Crates slide over the flat deck of our transport robot, and customers also want to bolt racks to it. One fastener should do both jobs: hold the deck down, and offer an M8 thread at the same place, usable for at least 12 mm.

The deck is 6 mm aluminium. It lies on aluminium bars 21 mm deep, and a top plate closes the underside of each bar, so nothing can be reached from below. Nothing may stand above the deck. Technicians remove the deck to change the battery, with a common hand tool and no rack fitted.

Assume that the full payload, 1000 N, once pulls on a single fastener. Floors and racks get wiped, so it must not rust. Six per robot, 600 a year.

A hollow bolt does both jobs. It is turned from 303 stainless steel, which cuts freely and doesn't rust indoors.

The outer thread is M12 x 1.25. Its core of about 10.5 mm leaves 1.2 mm of wall round the M8 thread; an M10 x 1.25 would leave 0.2 mm. That ring has 36 mm², so 1000 N gives 28 MPa.

The head is 17 mm across and only 3 mm high, so it sinks flush into half the deck's thickness. The shank is 21 mm long. It reaches 18 mm into the bar and stops 3 mm above the top plate.

The M8 thread goes 14 mm deep from the top, with a 1 mm lead-in. Below it a 5 mm hexagon is broached. Its key measures 5.8 mm over the corners and passes the 6.8 mm core; a 6 mm key, at 6.9 mm, would not.

CAD program (build123d, mm):

```python
"""Deck bolt. The key reaches its hexagon through the payload's thread."""

from build123d import *

DECK_HOLE = 10
BOLT_D = 12
BOLT_L = 21
BOLT_HEAD = (17, 3)
BOLT_KEY = 5
BOLT_PILOT = BOLT_KEY - 0.2
PAYLOAD_D, PAYLOAD_DEEP, PAYLOAD_CORE = 8, 14, (6.8, 17)


def deck_bolt_outside():
    head, high = BOLT_HEAD
    return [(BOLT_D - 2, -BOLT_L), (BOLT_D, 1 - BOLT_L), (BOLT_D, 0), (head, 0), (head, high)]


def turned(*profile):
    """A round piece from its (diameter, height) corners."""
    with BuildPart() as piece:
        with BuildSketch(Plane.XZ):
            Polygon(*[(d / 2, z) for d, z in profile], align=None)
        revolve(axis=Axis.Z)
    return piece.part


top, (core, deep), pilot = BOLT_HEAD[1], PAYLOAD_CORE, BOLT_PILOT
blank = turned(*deck_bolt_outside(), (DECK_HOLE, top), (PAYLOAD_D, top - (DECK_HOLE - PAYLOAD_D) / 2), (PAYLOAD_D, top - PAYLOAD_DEEP), (core, top - PAYLOAD_DEEP),
               (core, top - deep), (pilot, top - deep - 0.3 * (core - pilot)), (pilot, -BOLT_L))
with BuildPart() as bolt:
    add(blank)
    with BuildSketch():
        RegularPolygon(BOLT_KEY / 2, 6, major_radius=False)
    extrude(amount=-BOLT_L, mode=Mode.SUBTRACT)

result = bolt.part
```
